- One sheet of a servo motor's stator: twelve coils, eight rotor poles, 50 mm stack. Datum: shaft axis, one tooth at 0°.
- Rotor: 76.5 mm across, needing about 0.5 mm of running gap.
- Flux: 0.92 mWb a pole and 0.77 mWb peak through a tooth, at up to 167 Hz.
- Coils: each side is 5.5 mm thick and 11 mm deep radially. A 0.25 mm liner, with 0.5 mm radius inside its corners, parts it from the steel. Wire is laid through the slot's mouth by a needle that needs 3 mm.
- Housing: aluminium, 120 mm bore, shrunk on for heat contact. A 4 mm pin at 90° reaches in to 58.5 mm from the axis and takes up to 18 N·m when hot.
- End insulators: three pegs, 2.9 mm across, on a 111 mm circle from 0°.
- Low price matters more than the last point of efficiency.
- 2,000,000 a year.

At two million a year this is a progressive-die stamping, from 0.5 mm DC01 strip. Plain steel is cheap and carries high flux. It loses more heat than silicon steel at 167 Hz, which a heat run has to check.

- **Teeth:** 10 mm wide. 0.77 mWb over 10 x 50 mm is 1.5 T.
- **Back ring:** at least 5.5 mm behind the slots. Half a pole's flux there gives 0.46 mWb/(5.5 x 50 mm²) = 1.7 T.
- **Bore:** 77.6 mm, for a gap of 0.55 mm.
- **Slot mouth:** 3 mm, just what the needle needs.
- **Outside:** 120.1 mm, so the housing grips with 0.1 mm.
- **Notch:** 4.2 mm wide and 2 mm deep, behind a tooth, where the ring is thickest.
- **Peg holes:** three of 3 mm, also behind teeth.

CAD program (CadQuery, mm):

```python
"""Stator lamination."""

from math import cos, radians, sin
import cadquery as cq

STATOR_D = 120
SHEET = 0.5
SLOTS, STATOR_BORE, TOOTH_W, TOOTH_NECK, TOOTH_ROOT, SLOT_MOUTH = 12, 77.6, 10, 41, 52.7, 3
SHRINK_FIT = 0.1
PEG_CIRCLE = 111
PEG_HOLE = 3
STATOR_PIN = 4
NOTCH_DEEP = 2
NOTCH_PLAY = 0.2
LINER_T = 0.25
LINER_R = 0.5
SLOT_ANGLE = 360 / SLOTS


def turned(point, angle):
    x, y, a = *point, radians(angle)
    return x * cos(a) - y * sin(a), x * sin(a) + y * cos(a)


def on_circle(diameter, count, start=0):
    return [turned((diameter / 2, 0), start + k * 360 / count) for k in range(count)]


PEGS = on_circle(PEG_CIRCLE, 3)
SLOT_NECK = turned((TOOTH_NECK, -TOOTH_W / 2), SLOT_ANGLE / 2)
SLOT_ROOT = turned((TOOTH_ROOT, -TOOTH_W / 2), SLOT_ANGLE / 2)
SLOT_APEX = (TOOTH_ROOT / cos(radians(SLOT_ANGLE / 2)), 0)


def slot_outline():
    """One slot, about the X axis."""
    neck = (SLOT_NECK[0], -SLOT_NECK[1])
    root = (SLOT_ROOT[0], -SLOT_ROOT[1])
    return (
        cq.Sketch()
        .polygon([neck, root, SLOT_APEX, SLOT_ROOT, SLOT_NECK, neck])
        .vertices("not <X")
        .fillet(LINER_R + LINER_T)
        .reset()
    )


slot = (
    cq.Workplane("XY")
    .placeSketch(slot_outline())
    .extrude(SHEET)
    .moveTo(STATOR_BORE / 2, 0)
    .rect(6, SLOT_MOUTH)
    .extrude(SHEET)
)
slots = (
    cq.Workplane("XY")
    .polarArray(0, SLOT_ANGLE / 2, 360, SLOTS)
    .eachpoint(lambda loc: slot.val().moved(loc))
)

notch = (
    cq.Workplane("XY", origin=(0, STATOR_D / 2, 0))
    .rect(STATOR_PIN + NOTCH_PLAY, 2 * NOTCH_DEEP)
    .extrude(SHEET)
    .edges("|Z")
    .fillet(0.3)
)

result = (
    cq.Workplane("XY")
    .circle((STATOR_D + SHRINK_FIT) / 2)
    .circle(STATOR_BORE / 2)
    .extrude(SHEET)
    .cut(slots)
    .pushPoints(PEGS)
    .circle(PEG_HOLE / 2)
    .cutThruAll()
    .cut(notch)
)
```
